Oil mist and up to 2.3 kPa of suction have to be sealed at a filter door that is opened by hand, without tools, whenever filters are changed. The seal sits on the door's flat inner face and meets the 4 mm wide edge of a steel frame, whose centre line is a rectangle of 606 x 805 mm and which stops 7 mm from that face when the door is shut; the door's folded rim then stands 2.5 mm off the cabinet wall. To each side of the door's centre line, latch nuts and brackets reach out to 291 mm and a tube along the hinge edge begins at 313.5 mm, so the seal must lie between them; 240 are wanted a year.

Hand-worked latches call for a soft seal, so I use closed-cell nitrile foam, which stands oil. At 10 mm thick it is squeezed to 7 mm, or 30%, which takes up small errors in door and frame. Foam of this kind presses back with about 30 kPa, far above the 2.3 kPa it has to seal. On the frame's edge that makes 2.82 m x 0.004 m x 30 kPa = 340 N, shared by latches and hinges while the fan is at rest.

With the fan running, the suction draws the door inward with up to 2.3 kPa x 0.606 m x 0.805 m = 1,120 N. That is over three times what the foam gives at 30%, so on the latch side it is squeezed further, at most to 4.5 mm or 55%, where the door's rim meets the wall. The joint stays tight, but foam held like that slowly takes a set, so the ring must be replaced before it has gone down to 7 mm, where a shut door no longer presses on it.

The ring is 20 mm wide, which nearly fills the 22.5 mm between the latch nuts and the hinge tube. It leaves 8 mm of foam on each side of the frame's edge, so a door that has sagged a little still seals.

It measures 626 x 825 mm outside and 586 x 785 mm inside, and is cut in one piece with a steel-rule die. Strips would be cheaper in foam, but would leave four corner joints to leak.

CAD program (CadQuery, mm):

```python
"""Upper door gasket."""

import cadquery as cq

CORNER_R = 3
OPENING_W = {"upper": 602, "lower": 598}
DOOR_LAP = 25
DOOR_Z = {"upper": (765, 1616), "lower": (441, 746)}
DOOR_H = {level: top - foot for level, (foot, top) in DOOR_Z.items()}
OPENING_H = {level: h - 2 * DOOR_LAP for level, h in DOOR_H.items()}
FRAME_T = 4
DOOR_GASKET_W, DOOR_GASKET_T, DOOR_GASKET_R = 20, 10, 12  # the frame squeezes it by 30%

level = "upper"

w, h = OPENING_W[level] + FRAME_T, OPENING_H[level] + FRAME_T

window = (
    cq.Workplane("XY")
    .rect(w - DOOR_GASKET_W, h - DOOR_GASKET_W)
    .extrude(DOOR_GASKET_T)
    .edges("|Z")
    .fillet(CORNER_R)
)

piece = (
    cq.Workplane("XY")
    .rect(w + DOOR_GASKET_W, h + DOOR_GASKET_W)
    .extrude(DOOR_GASKET_T)
    .edges("|Z")
    .fillet(DOOR_GASKET_R)
    .cut(window)
)

result = piece
```
